- Keeps hydrogen at 0.5 bar inside one cell of a fuel cell stack, for years at up to 75 °C, wet.
- It stands on a polyimide film 0.1 thick and presses into a groove in a graphite plate. The film lies 0.05 off the plate, and can float by 0.05 either way.
- Groove: 2.7 wide at the mouth, 1 deep, flanks leaning 7°.
- Path of the groove's middle, from the cell's centre (x to the right, y down, looking from the film into the groove): y = ±30.7, sides at x = ±148.7, and ears out to x = 162.2 for y above 6.3 and to x = −162.2 for y below −6.3. Its corners are rounded to 2.7, but to 8.3 where an ear meets a side.
- The film can lie up to 0.375 off the groove's middle.
- Wanted: 15 to 30% squeeze, and never a full groove.
- The border behind the film is thin, so the closing force must stay low.
- 132,000 a year.

A loop over 320 mm long and under 2 mm thick is too limp to lay by hand 132,000 times a year. I mould it straight onto the film, in a self-bonding silicone that is soft and bears warm, wet hydrogen.

The groove's floor is 1.05 mm from the film. A bead 1.35 mm high is squeezed by 0.30 mm, or 22%, in the middle of the wanted range. As the film floats, that runs from 18.5 to 26%, still inside the range.

The width follows from the film's play. Seven-degree flanks narrow the groove to 2.45 mm at its floor. A bead 1.7 mm wide has 0.377 mm on each side there, just over the 0.375 mm it may be off. That is tight, but a narrower bead would stand less firmly. The 1.7 mm bead fills 81% of the space, or 85% with the film against the plate, so the rubber can bulge.

The foot is flat on the film. The top edges are rounded to 0.5 mm, which starts the contact on a narrow band and keeps the force down.

The part in OpenSCAD (millimetres):

```openscad
// Anode seal.

$fn = 96;

CELL_W = 304;
CELL_H = 68;
CELL_R = 6;
EAR_H = 31;
EAR_ROOT_R = 5;
PORT_X = 157;
PORT_W = 5;
SEAL_W = 1.7;
SEAL_H = 1.35;
SEAL_R = 0.5;
ANODE_SEAL_INSET = 3.3;  // from the plate's edge to the middle of the bead
PORT_SEAL_OFFSET = 2.7;  // from the port's side to the middle of the bead
SEALED_EAR_W = PORT_X + PORT_W / 2 + PORT_SEAL_OFFSET + ANODE_SEAL_INSET - CELL_W / 2;

function unit(v) = v / norm(v);
function right_of(d) = [d[1], -d[0]];

// The path round corners (x, y, radius), counter-clockwise and square,
// as pairs of a point and its outward normal.
function rounded_path(corners) = [
    for (i = [0 : len(corners) - 1])
        let (
            n = len(corners),
            before = corners[(i + n - 1) % n],
            here = corners[i],
            after = corners[(i + 1) % n],
            p = [here[0], here[1]],
            r = here[2],
            d1 = unit(p - [before[0], before[1]]),
            d2 = unit([after[0], after[1]] - p),
            turn = d1[0] * d2[1] - d1[1] * d2[0],  // 1 at an outer corner, -1 at an inner one
            centre = p + r * (d2 - d1),
            steps = $fn / 4
        )
        for (k = [0 : steps])
            let (
                a = 90 * k / steps,
                normal = right_of(d1) * cos(a) + right_of(d2) * sin(a)
            )
            [centre + turn * r * normal, normal]
];

// The cell's outline, drawn in by inset.
function cell_corners(inset, ear_w) =
    let (
        side = CELL_W / 2 - inset,
        ear = CELL_W / 2 + ear_w - inset,
        top = CELL_H / 2 - inset,
        root = CELL_H / 2 - EAR_H + inset,
        radius = CELL_R - inset,
        half = [
            [side, root, EAR_ROOT_R + inset],
            [ear, root, radius],
            [ear, top, radius],
            [-side, top, radius]
        ]
    )
    [for (way = [1, -1]) for (c = half) [way * c[0], way * c[1], c[2]]];

// The bead's section: across the track, then up, with both top edges rounded.
function bead_section(width, height, r) =
    let (steps = $fn / 4)
    concat(
        [[-width / 2, 0], [width / 2, 0]],
        [for (side = [1, -1]) for (k = [0 : steps])
            let (a = 90 * k / steps + (side > 0 ? 0 : 90))
            [side * (width / 2 - r) + r * cos(a), height - r + r * sin(a)]]
    );

// A closed loop of the section along the path.
module loop(path, section) {
    n = len(path);
    m = len(section);
    polyhedron(
        points = [
            for (s = path) for (q = section)
                [s[0][0] + q[0] * s[1][0], s[0][1] + q[0] * s[1][1], q[1]]
        ],
        faces = [
            for (i = [0 : n - 1]) for (j = [0 : m - 1])
                let (i2 = (i + 1) % n, j2 = (j + 1) % m)
                [i * m + j, i * m + j2, i2 * m + j2, i2 * m + j]
        ],
        convexity = 6
    );
}

// The loop round the hydrogen field and both ports.
loop(
    rounded_path(cell_corners(ANODE_SEAL_INSET, SEALED_EAR_W)),
    bead_section(SEAL_W, SEAL_H, SEAL_R)
);
```
